A toy dog needs dark glasses that hide two lamps when they are off and glow evenly when they flash. They lie in a recess of the curved face, about 22 mm high and 0.6 mm deep, with its ends about 12 mm ahead of the face's rear edge, over two windows that run from 3 to 28 mm each side of the middle; measured sideways and up from the centre of the head, and forward from the face's rear edge, the face has 2.5 mm holes at (0, 15.5) and (±29.5, 9), whose rear ends lie 23.5 and 9 mm forward, and the 3 mm lamps stand at (±18, 8) with their tips 16 mm forward. The toy falls from 850 mm, a child will pick at the edges, and 200,000 are needed a year.

The lens has to be dark, clear and tough, so I mould it in smoked PC from a polished tool; clear acrylic would crack more easily in the fall. It follows the face's curve at 1.4 mm thick. It stands 0.9 mm proud and leaves 0.1 mm under it in the recess.

A plain lens would show each lamp as a dot. The inside therefore carries staggered diamond pyramids, 0.5 mm high at a pitch of 3 by 2.4 mm, wherever it lies over a window. The rest stays smooth.

Three 2.4 mm pegs go through the face's holes, one at the bridge and one near each end, where a fingernail would start to lift it. All point straight back, so they leave the mould without slides although the lens is curved. Their ends are melted into heads 4 mm across, which needs no glue or screws.

CAD program (CadQuery, mm):

```python
"""Visor."""

import math
import cadquery as cq

LEAST_DRAFT = 0.55  # bores and faces that fit
SKIN_DRAFT = 1.5
FOOT = 2  # a sculpted skin runs this far past its parting plane
PEG_D, PEG_HEAD_D, PEG_HEAD_H = 2.4, 4, 0.9  # staked pegs
SEAM = (0, -38.3, 40.7, 38, -8, 3, 2.3)
FACE = [(-38.28, -0.6, 2.4), (-38.15, 2.5, 2.5), (-37.5, 6.5, 2.6), (-36, 12.3, 2.6), (-33, 18.8, 2.6),
        (-28.4, 24.8, 2.45), (-23, 29.2, 2.25), (-16, 32.2, 2), (-8, 33, 1.85),
        (0, 31.8, 1.85), (10, 29, 2), (20, 26, 2.05), (26, 23.9, 2.05), (31.2, 20.6, 2.05), (36.1, 15.3, 2.05), (39.3, 8.5, 2), (40.45, 2.5, 2), (40.65, -0.6, 2)]
LIP_Y, LIP_R, FOLD = -45.2, 41.5, 1.7  # the muzzle's upper edge is an arc; a fold of the cheek stands over it
VISOR = [(4.6, 10.8), (10.4, 0.8), (19, -1.6), (40, -0.6), (40, 18.4), (18, 20.2)]
VISOR_END, VISOR_PROUD, VISOR_BED = 11.3, 0.9, 0.6
VISOR_PEGS = [((0, 15.5), 23.5), ((-29.5, 9), 9), ((29.5, 9), 9)]  # at the bridge and at both ends, each with Z of its seat
EYE = [(3.2, 12.8), (5.8, 12.8), (11.8, 2.5), (19.2, 0.3), (28, 0.8), (26.2, 9), (26.2, 17.4), (18, 18.3), (3.2, 18.3)]  # the window behind each lens
PRISM, PRISM_H, PRISM_CURVE = (3, 2.4), 0.5, 36  # diamonds inside the visor spread the light: their pitch along its curve and upward, their height, that curve's radius
ALONG_Y = cq.Plane((0, 0, 0), (0, 1, 0), (0, 0, 1))  # rows run along Y, and across is -X


def totals(steps):
    """The running totals of steps, from 0."""
    run = [0]
    for step in steps:
        run.append(run[-1] + step)
    return run


def step_at(run, s):
    """The index of the step that holds s."""
    return min(sum(r <= s for r in run), len(run) - 1) - 1


def even(rows, count):
    """Rows at even steps, on smooth curves that pass through the given ones and never overshoot them."""
    steps = [math.hypot(b[0] - a[0], max(abs(v - u) for u, v in zip(a[1:4], b[1:4]))) for a, b in zip(rows, rows[1:])]
    rates = [[(v - u) / h for u, v in zip(a, b)] for a, b, h in zip(rows, rows[1:], steps)]
    slopes = [rates[0], *([2 * p * q / (p + q) if p * q > 0 else 0 for p, q in zip(a, b)] for a, b in zip(rates, rates[1:])), rates[-1]]
    run, out = totals(steps), []
    for i in range(count):
        s = i * run[-1] / (count - 1)
        k = step_at(run, s)
        t, h = (s - run[k]) / steps[k], steps[k]
        out.append([(1 + 2 * t) * (1 - t) ** 2 * a + t * (1 - t) ** 2 * h * p + t * t * (3 - 2 * t) * b + t * t * (t - 1) * h * q
                    for a, b, p, q in zip(rows[k], rows[k + 1], slopes[k], slopes[k + 1])])
    return out


def inset(rows, depth, count):
    """The rows of the surface that lies depth under these (over them, if negative)."""
    fine, way, out = even(rows, 2000), math.copysign(1, depth), []
    first, last = rows[0][0], rows[-1][0]
    for row in even(rows, count):
        s = row[0] + 0.999 * depth * (first + last - 2 * row[0]) / (last - first)
        near = [(r, way * math.sqrt(depth**2 - (r[0] - s) ** 2)) for r in fine if abs(r[0] - s) < abs(depth)]
        inner, outer = (max, min) if depth > 0 else (min, max)
        low, high = inner(r[1] + d for r, d in near), outer(r[2] - d for r, d in near)
        out.append((s, low, high, outer(r[3] - d for r, d in near), low + (high - low) * (row[4] - row[1]) / (row[2] - row[1]), *row[5:]))
    return out


def arch(row, swell, points):
    """Points on half a section, from one side of the parting over its crest to the other; swell(x, y, z) moves them outward."""
    s, low, high, top, crest, n_low, n_high = row
    fine = []
    for k in range(401):
        c, rise = math.cos(k * math.pi / 400), math.sin(k * math.pi / 400) * (k < 400)
        n, half = (n_high, high - crest) if c > 0 else (n_low, low - crest)
        slope = min(math.tan(math.radians(SKIN_DRAFT)) * (top + FOOT) / abs(half), 0.3)
        fine.append(cq.Vector(s, crest + half * (1 - slope * rise ** (2 / n)) * abs(c) ** (2 / n), (top + FOOT) * rise ** (2 / n) - FOOT))
    run = totals((b - a).Length for a, b in zip(fine, fine[1:]))
    out = []
    for k in range(points + 1):
        d = run[-1] * k / points
        i = step_at(run, d)
        p = fine[i] + (fine[i + 1] - fine[i]) * ((d - run[i]) / (run[i + 1] - run[i]))
        normal = (fine[i + 1] - fine[i]).cross(cq.Vector(1, 0, 0)).normalized() if 0 < k < points else cq.Vector(0, 1 if k == 0 else -1, 0)
        out.append(p + normal * swell(*p.toTuple()))
    return out, [(b - a).normalized() * (run[-1] / points) for a, b in (fine[:2], fine[-2:])]


def skin(rows, depth, at, swell, points, count):
    """A smooth solid along X through rows, that stands on Z = -FOOT. depth: how far under the surface."""
    wires = []
    for row in even(inset(rows, depth, count) if depth else rows, count):
        spots, ways = arch(row, swell, points)
        edge = cq.Edge.makeSpline(spots, tangents=ways, parameters=list(range(points + 1)), scale=False)
        wire = cq.Wire.assembleEdges([edge, cq.Edge.makeLine(spots[-1], spots[0])])
        wires.append(wire.moved(cq.Location(at)))
    return cq.Solid.makeLoft(wires)


def ramp(t):
    """Rises smoothly from 0 to 1 as t does."""
    t = min(max(t, 0), 1)
    return t * t * (3 - 2 * t)


def spot(solid, x, y):
    """The place on top of a solid over x, y, and the direction square to its surface."""
    line = cq.Edge.makeLine(cq.Vector(x, y, 0), cq.Vector(x, y, 60)).intersect(solid)
    point = cq.Vector(*max((v.toTuple() for v in line.Vertices()), key=lambda p: p[2]))
    surface = max(solid.Faces(), key=lambda f: f.Area())
    return point, surface.normalAt(point)


def post(at, d, z0, z1, draft):
    """A round post that is d across at z0 and widens toward z1."""
    height = abs(z1 - z0)
    start, way = cq.Vector(*at, z0), cq.Vector(0, 0, math.copysign(1, z1 - z0))
    if draft:
        return cq.Solid.makeCone(d / 2, d / 2 + height * math.tan(math.radians(draft)), height, start, way)
    return cq.Solid.makeCylinder(d / 2, height, start, way)


def beside(points, gap):
    """A closed line of points moved gap to its right, with mitred corners."""
    line = [cq.Vector(*p, 0) for p in points]
    normals = [(b - a).normalized().cross(cq.Vector(0, 0, 1)) for a, b in zip(line, line[1:] + line[:1])]
    pairs = zip(normals[-1:] + normals[:-1], normals)
    return [p + (a + b) * (gap / (1 + a.dot(b))) for p, (a, b) in zip(line, pairs)]


def polygon_face(points):
    return cq.Face.makeFromWires(cq.Wire.makePolygon(points, close=True))


def flared(outline, grow, z0, z1):
    """A curved outline, grown all round, that stands at z0 and widens toward z1."""
    more = abs(z1 - z0) * math.tan(math.radians(LEAST_DRAFT))
    return cq.Solid.makeLoft([outline(gap).outerWire().translate(cq.Vector(0, 0, z)) for z, gap in ((z0, grow), (z1, grow + more))], True)


def face_rows():
    """The face's rows, each as wide as the seam."""
    _, low, high, half, crest, n_low, n_high = SEAM
    rows = []
    for y, top, n in FACE:
        m, t = (n_high, (y - crest) / (high - crest)) if y > crest else (n_low, (y - crest) / (low - crest))
        wide = (half + FOOT) * (1 - t**m) ** (1 / m) - FOOT * ramp((1 - t) * 60)
        rows.append((y, -wide, wide, top, 0, n, n))
    return rows


def over_lip(x, y):
    """How far a place of the face lies outside the muzzle's upper edge."""
    return math.hypot(x, y - LIP_Y) - LIP_R


def cheek(y, x, z):
    return FOLD * math.exp(-(((over_lip(x, y) - 0.5) / 3.5) ** 2)) * ramp(z / 10)


def face_form(depth):
    return skin(face_rows(), depth, ALONG_Y, cheek, points=24, count=36)


def visor_outline(grow):
    outline = polygon_face(beside(VISOR + [(-x, y) for x, y in VISOR[::-1]], grow))
    outline = outline.fillet2D(3.5, [v for v in outline.Vertices() if abs(v.X) < 12])
    return outline.fillet2D(25, [v for v in outline.Vertices() if 17 < abs(v.X) < 20])


def visor_shape():
    """The visor as seen from the front, with its ends rounded as seen from the side."""
    ends = (
        cq.Workplane("YZ")
        .polyline([(1.2, VISOR_END + 1), (17.4, VISOR_END), (23, 40), (-7, 40)])
        .close()
        .extrude(45, both=True)
        .edges("|X and (not >Z)")
        .fillet(6)
    )
    return cq.Workplane(obj=flared(visor_outline, -0.15, 10, 39)).intersect(ends)


def prisms(inner):
    """Low pyramids in staggered rows on the inside of the visor, wherever it lies over a window."""
    (wide, high), window, out = PRISM, polygon_face(beside(EYE, -1.3)), []
    base = [cq.Vector(0.47 * wide * a, 0.47 * high * b, 0.1) for a, b in ((1, 0), (0, 1), (-1, 0), (0, -1))]
    tip = cq.Vector(0, 0, -PRISM_H)
    sides = [polygon_face([a, b, tip]) for a, b in zip(base, base[1:] + base[:1])]
    pyramid = cq.Solid.makeSolid(cq.Shell.makeShell([polygon_face(base), *sides]))
    for row in range(16):
        for column in range(11):
            x, y = PRISM_CURVE * math.sin((column + row % 2 / 2) * wide / PRISM_CURVE), row * high / 2
            if window.distance(cq.Vertex.makeVertex(x, y, 0)) < 1e-6:
                point, normal = spot(inner, x, y)
                place = cq.Plane(point, cq.Vector(0, 1, 0).cross(normal), normal)
                out.append(pyramid.moved(cq.Location(place)))
    return out + [solid.mirror("YZ") for solid in out]


inner = face_form(VISOR_BED - 0.1)
peg_form = cq.Workplane(obj=face_form(VISOR_BED - 0.6))

visor = visor_shape().intersect(cq.Workplane(obj=face_form(-VISOR_PROUD))).cut(cq.Workplane(obj=inner))
for at, seat in VISOR_PEGS:
    shank = cq.Workplane(obj=post(at, PEG_D, seat, 36, LEAST_DRAFT)).intersect(peg_form)
    head = cq.Workplane(obj=post(at, PEG_HEAD_D, seat, seat - PEG_HEAD_H, 0))
    visor = visor.union(shank).union(head)
visor = visor.union(cq.Workplane("XY").newObject(prisms(inner)))

result = visor
```
